Design the moving member of a gas check valve. Gas comes from above, must pass it and leave through a 4.6 mm port below; reverse flow must be shut off. Heights are from the floor of its guide bore.

- Guide bore: 8 mm, straight up to 12.4. Above it is a 14 mm chamber from 13.6 to a flat roof at 18.6.
- Seat: 60 degree cone in that roof, 7.9 mm at the mouth, narrowing upwards to 4.6.
- Seal: a stock 4 x 1.5 O-ring, carried by this part, centred at 19.0 when shut.
- Spring: 5.7 mm outside, 5.26 inside, pushing up with 0.116 N; upper end at 3.7 when shut.

It rests 1.5 mm above the floor and lands there when open. Back pressure, up to 27 N, may lift it 0.3 mm further, then metal must stop it. Keep every gas passage above 12 mm² and the mass under 3.5 g, since weight shifts the opening pressure. Dry chlorine, no lubricant. Yearly need: 2,000.

With the guide bore nearly filled, the gas has to go through the part. Four 2.5 mm cross holes below the collar lead into a 5 mm hollow; each stage has 19.6 mm². A second row of four purges the space between the guide lands.

It is turned from 316L bar, cross-drilled with stock drills and electropolished. Two 7.94 mm lands, spread over 10 mm, guide it with 0.06 mm of play. Between them and above, the waist is 6.6 mm, leaving 0.8 mm walls and about 2.6 g.

The 8.8 mm collar overlaps the seat's 7.9 mm mouth. At 27 N it bears on the roof at 2.3 MPa, which spares the O-ring. The ring is stretched 6% on a 4.25 mm stem and gripped in a 1.4 mm groove. The 6 mm head reaches past the middle of the cord and tapers to match the cone. A 6 mm counterbore, 2.2 deep, seats the spring.

The part in build123d (millimetres):

```python
"""Poppet. Heights are from its lower end, which is 1.5 mm above the guide bore's floor when shut."""

from math import radians, tan
from build123d import *

EDGE = 0.2
SEAT_ANGLE = 60
GUIDE_D = 8
GUIDE_PLAY = 0.06
GUIDE_L = 10
SKIRT_L, LAND_L = 3, 1.2  # it runs on a land at each end of its guided length
WAIST_D, WAIST_L = 6.6, 6
COLLAR_D, COLLAR_L = 8.8, 0.8
STEM_D, STEM_L = 4.25, 1.4  # the groove stretches the O-ring 6% and grips it between its walls
HEAD_D, HEAD_L, HEAD_LAND = 6, 0.8, 0.1  # reaches past the middle of the cord
HOLLOW_D, HOLLOW_L, HOLLOW_POINT = 5, 15.8, 0.9
CROSS_D, CROSS_N = 2.5, 4  # the upper row takes the flow, the lower purges between the lands
POCKET_D, POCKET_L = 6, 2.2
TAPER = tan(radians(SEAT_ANGLE / 2))
POPPET_D = GUIDE_D - GUIDE_PLAY
COLLAR_Z = GUIDE_L + WAIST_L
COLLAR_TOP = COLLAR_Z + COLLAR_L
HEAD_Z = COLLAR_TOP + STEM_L
POPPET_L = HEAD_Z + HEAD_L
TIP_D = HEAD_D - 2 * (HEAD_L - HEAD_LAND) * TAPER
LAND_Z = GUIDE_L - LAND_L
CROSS_ROWS = (SKIRT_L + LAND_Z) / 2, GUIDE_L + WAIST_L * 2 / 3
UP = (Align.CENTER, Align.CENTER, Align.MIN)


def corners(section, *places):
    """The corners of a turned half section at the given diameters and heights."""
    return [section.vertices().sort_by_distance((d / 2, z, 0))[0] for d, z in places]


with BuildPart() as poppet:
    with BuildSketch(Plane.XZ) as section:  # skirt, land, waist, collar, O-ring groove, head and hollow
        Polygon((POCKET_D / 2, 0), (POPPET_D / 2, 0), (POPPET_D / 2, SKIRT_L),
                (WAIST_D / 2, SKIRT_L), (WAIST_D / 2, LAND_Z),
                (POPPET_D / 2, LAND_Z), (POPPET_D / 2, GUIDE_L),
                (WAIST_D / 2, GUIDE_L), (WAIST_D / 2, COLLAR_Z),
                (COLLAR_D / 2, COLLAR_Z), (COLLAR_D / 2, COLLAR_TOP),
                (STEM_D / 2, COLLAR_TOP), (STEM_D / 2, HEAD_Z),
                (HEAD_D / 2, HEAD_Z), (HEAD_D / 2, HEAD_Z + HEAD_LAND), (TIP_D / 2, POPPET_L), (0, POPPET_L),
                (0, HOLLOW_L + HOLLOW_POINT), (HOLLOW_D / 2, HOLLOW_L),
                (HOLLOW_D / 2, POCKET_L), (POCKET_D / 2, POCKET_L), align=None)
        chamfer(corners(section, *[(POPPET_D, z) for z in (0, SKIRT_L, LAND_Z, GUIDE_L)]), EDGE)
        chamfer(corners(section, (COLLAR_D, COLLAR_Z), (POCKET_D, 0)), EDGE)
    revolve()
    with PolarLocations(0, CROSS_N), Locations(*[Pos(Z=row) * Rot(Y=90) for row in CROSS_ROWS]):
        Cylinder(CROSS_D / 2, WAIST_D, align=UP, mode=Mode.SUBTRACT)

result = poppet.part
```
